Grit from cutting settles on a gantry's rails. Ahead of each wheel a metal scraper takes off the coarse part; this piece, just behind it, wipes away the fine dust.

Positions are from the rail's centre line and the underside of the truck's base plate:
- Rail head: 50 mm wide, its top 6 mm below the datum.
- Toothed racks and switch cams beside the head have their tops 20 mm below the datum.
- Three steel sleeves, 8 mm across and 5 mm long, carry the buffer's force past this piece. They stand 5 mm above the datum, at the centre and 30 mm to each side.
- A cover leaves 50 mm to each side and 19 mm upward.
- The piece must touch the head's top and both sides, and be cheap to replace.
- 120 a year.

Felt gives way to small errors in the rail and holds a little oil, so it can press where metal must keep clear. It is 5 mm thick, as long as the sleeves, so screws and buffer load the sleeves and do not crush it.

The slot for the rail is 49 mm wide, and its top lies 6.5 mm below the datum. That presses the felt 0.5 mm onto the head's top and each side. The legs end 17 mm below the datum: they wipe the upper 11 mm of the sides and pass 3 mm above racks and cams.

Outside it is 90 mm wide and reaches 16 mm up, within the cover's opening. Three 8 mm holes slip over the sleeves.

It is cut flat by laser, which needs no die.

The part in build123d (millimetres):

```python
"""Wiper felt."""

from build123d import *

PLATE = 10


def grid(first, second):
    return [(a, b) for a in first for b in second]


GIRDER_TOP = 300
PAD_T = 25
RAIL_H = 145
HEAD_W = 50
RAIL_Z = GIRDER_TOP + PAD_T
RAIL_TOP = RAIL_Z + RAIL_H
SOLE_Z = RAIL_TOP + 6
WIPER_T = 5
SCRAPER_W = 90
SPACER_D = 8
SCRAPER_SCREWS = grid((-30, 30), [5])
WIPER_SPACERS = SCRAPER_SCREWS + [(0, PLATE / 2)]  # the middle one backs the buffer
FACING = {"+Z": (0, 0, 0), "-Z": (180, 0, 0), "+X": (0, 90, 0), "-X": (0, -90, 0), "+Y": (-90, 0, 0), "-Y": (90, 0, 0)}


def on(side, level, points=((0, 0),)):
    """Places on the face that looks toward side, each with its z out of that face."""
    return [Location({"X": (level, a, b), "Y": (a, level, b), "Z": (a, b, level)}[side[1]], FACING[side]) for a, b in points]


def holes(places, d, depth=None):
    with Locations(*places):
        Hole(d / 2, depth)


def outline(points, plane=Plane.XY):
    """A closed sketch through corners (u, v) or (u, v, radius)."""
    if sum(a[0] * b[1] - b[0] * a[1] for a, b in zip(points, points[1:] + points[:1])) < 0:
        points = points[::-1]
    with BuildSketch(plane) as sketch:
        Polygon(*[p[:2] for p in points], align=None)
        for u, v, radius in (p for p in points if len(p) > 2 and p[2]):
            fillet(sketch.vertices().sort_by_distance((u, v, 0))[0], radius)
    return sketch.sketch


def wiper_outline(above, beside):
    top, side = RAIL_TOP - SOLE_Z + above, HEAD_W / 2 + beside
    return outline([(-SCRAPER_W / 2, -17, 2), (-side, -17), (-side, top), (side, top), (side, -17), (SCRAPER_W / 2, -17, 2), (SCRAPER_W / 2, 16, 2), (-SCRAPER_W / 2, 16, 2)], Plane.YZ)


t = WIPER_T
gaps = (-0.5, -0.5)
d = SPACER_D
places = WIPER_SPACERS

with BuildPart() as part:
    extrude(wiper_outline(*gaps), t)
    holes(on("+X", t, places), d)

result = part.part
```
